Two of these slide in opposite directions under a block, each moving four gripping jaws. Datum: the block's underside and the pivot of the driving lever.

The slot is hard-anodised aluminium, 76 mm long and centred on the pivot. It is 6 mm wide up to 3.5 mm, then 9 mm wide up to 10 mm. The lever's round lobe, 9 mm across, works at the pivot, between heights 6.5 and 9.5. Jaws 7 mm wide sit at −37, −15, +7 and +29 mm, with their bearing faces 2 mm below the underside. They must be located both ways and be removable.

Travel is 2.5 mm to the minus side and 0.5 mm to the plus side. An air tube crosses that minus end at −43.5 mm, heights 5.5 to 9.5. Grip is up to 86 N, acting as far as 28.5 mm to one side of the slot and 7 mm below the underside. The second one works turned end for end. Twelve a year.

With the grip 28.5 mm off the slot's line, a short slide would bind. One T-shaped bar, 76 mm long, keeps 69.5 mm in the slot at full travel. The lobe also pushes 15 mm above the grip, which tilts the bar. At a friction coefficient of 0.15, friction costs 2 × 0.15 × (28.5 + 15)/69.5 = 19% of the force.

It is milled from C45, since the lever's lobe presses on a narrow line. The neck, 5.92 mm wide, does the guiding; the 8.68 mm head only carries.

A 9.04 mm notch across the top takes the lobe, with flared mouths for its swing. Below, the bar reaches 3 mm under the block. Four seats, 7.1 mm wide and 1 mm deep, hold the jaws lengthwise, and the neck's flanks can hold them crosswise. Each seat has an M3 thread.

The minus end is cut back to −39.5 mm above height 0.5, which keeps it 1.5 mm off the tube at full travel.

CAD program (OpenSCAD, mm):

```openscad
// Carrier. Drawn as the front one; turned end for end it is the rear one.

$fn = 96;

PITCH = 0.5;  // M3, ISO metric coarse
CORE = 2.5;
POINT = 0.3;  // height of a 118 degree drill point, in diameters
RUN = 0.04;  // play of running fits, off the shaft
FREE_RUN = 0.1;  // play of what another face already guides
CROSS_Z = 12.5;
NECK_W = 6;
NECK_H = 3.5;
TRACK_W = 9;
TRACK_H = 10;
LEVER_Z = 6.5;
LOBE_D = 9;
NOTCH_LEAD = 1;
LEVER_PLAY = 0.1;
PAIRS = 4;
PAIR_PITCH = 22;
JAW_W = 7;
JAW_GAP = 1;
JAW_H = 11.5;
// jaw and carrier are halved into each other, which locates the jaw both ways
JAW_SEAT = 1;
JAW_SHOULDER = 1.5;
CARRIER_DROP = CROSS_Z - JAW_H + 2 * JAW_SEAT;
JAW_X = [for (k = [0 : PAIRS - 1]) (k - (PAIRS - 1) / 2) * PAIR_PITCH - (JAW_W + JAW_GAP) / 2];
CARRIER_X0 = JAW_X[0] - JAW_W / 2 - JAW_SHOULDER;
CARRIER_X1 = JAW_X[PAIRS - 1] + JAW_W / 2 + JAW_SHOULDER;
CARRIER_THREAD = 7;
// the outer end is cut back, so that at full opening it stays 1.5 off the clamp's tube
CARRIER_STEP_X = -39.5;
CARRIER_STEP_Z = 0.5;
eps = 0.01;

function core_depth(thread) = thread + 2 * PITCH;

function mirrored(corners) =
    [for (i = [len(corners) - 1 : -1 : 0]) [-corners[i][0], corners[i][1]]];

// A blind tapped hole over its core hole, going up from z = 0.
module tapped(size, thread) {
    depth = core_depth(thread);
    rotate_extrude()
        polygon([
            [0, -eps],
            [size / 2, -eps],
            [size / 2, thread],
            [CORE / 2, thread],
            [CORE / 2, depth],
            [0, depth + POINT * CORE]
        ]);
}

module tee_section(z0, play) {
    half = [
        [NECK_W / 2 - play, z0],
        [NECK_W / 2 - play, NECK_H + play],
        [TRACK_W / 2 - 4 * play, NECK_H + play],
        [TRACK_W / 2 - 4 * play, TRACK_H - play]
    ];
    polygon(concat(half, mirrored(half)));
}

CARRIER_HALF = TRACK_W / 2 - 4 * RUN;
NOTCH_FLOOR = LEVER_Z - 2 * LEVER_PLAY;
NOTCH_RUN_OUT = 7;
NOTCH_HALF = [
    for (p = [[-1, NOTCH_RUN_OUT], [-1, 0], [1, 0], [1, NOTCH_RUN_OUT]])
        [(LOBE_D + RUN) / 2 + p[1], p[0] * (CARRIER_HALF - NOTCH_LEAD + p[1])]
];
LEVER_NOTCH = concat(NOTCH_HALF, mirrored(NOTCH_HALF));
JAW_SEAT_W = JAW_W + FREE_RUN;  // with room for the jaw's hard anodising
JAW_SEAT_Z = JAW_SEAT - CARRIER_DROP;

module carrier() {
    difference() {
        translate([CARRIER_X0, 0, 0])
            rotate([90, 0, 90])
                linear_extrude(CARRIER_X1 - CARRIER_X0)
                    tee_section(-CARRIER_DROP, RUN);

        translate([CARRIER_X0 - eps, -TRACK_W, CARRIER_STEP_Z])
            cube([CARRIER_STEP_X - CARRIER_X0 + eps, 2 * TRACK_W, TRACK_H]);

        translate([0, 0, NOTCH_FLOOR])
            linear_extrude(TRACK_H)
                polygon(LEVER_NOTCH);

        for (x = JAW_X)
            translate([x, 0, JAW_SEAT_Z]) {
                translate([-JAW_SEAT_W / 2, -TRACK_W / 2, -JAW_SEAT - eps])
                    cube([JAW_SEAT_W, TRACK_W, JAW_SEAT + eps]);
                tapped(3, CARRIER_THREAD);
            }
    }
}

carrier();
```
